The plunger rod of a coffee press, 5 mm in diameter, slides 148 mm through a lid 1.5 mm thick with a 7 mm centre hole. Design the piece that guides it and ends its travel both ways. Going down, a knob neck 7 mm across must stop level with the lid's top, with up to 100 N behind it. Going up, a 10 mm hub on the rod must stop early enough to keep the filter off a ring that hangs 10 mm below the lid's underside; the filter's rim lies 2.3 mm below the hub's top. Hot coffee and daily washing reach every surface. 20,000 are needed a year.

The bush is turned from stainless 304 bar, with spigot and bore cut in one set-up so that they share an axis.

A 6.9 mm spigot, 1.5 mm long, centres it in the lid's hole and ends flush with the top, where the knob's neck lands. The 10 mm body below forms a shoulder under the lid. The shoulder carries upward pulls. A downward push tries to part it from the lid, so it is welded round: 100 N over 31 mm of weld is only 3.2 N per mm.

The bore is 5.3 mm. The 0.3 mm of play lets a wet rod slide freely, and over 14 mm of length it allows about 1.2 degrees of tilt.

The lower end lies 12.5 mm below the lid's underside. The raised filter's rim then stops 4.8 mm short of the hanging ring. The end is 10 mm across and meets the hub face to face.

The model, in OpenSCAD:

```openscad
// Guide bush. Its spigot centres it in the lid; its lower end stops the raised filter short of the skirt.

$fn = 96;

lid_t = 1.5;  // it bears the push at the end of the stroke
bush_d = 10;
bush_l = 14;
bush_bore = 5.3;
spigot_d = 6.9;

eps = 0.01;

module spigot() {
    // starts inside the bush so that the two fuse
    translate([0, 0, -1])
        cylinder(d = spigot_d, h = lid_t + 1);
}

module bush() {
    difference() {
        union() {
            translate([0, 0, -(bush_l - lid_t)])
                cylinder(d = bush_d, h = bush_l - lid_t);
            spigot();
        }
        translate([0, 0, -(bush_l - lid_t) - eps])
            cylinder(d = bush_bore, h = bush_l + 2 * eps);
    }
}

bush();
```
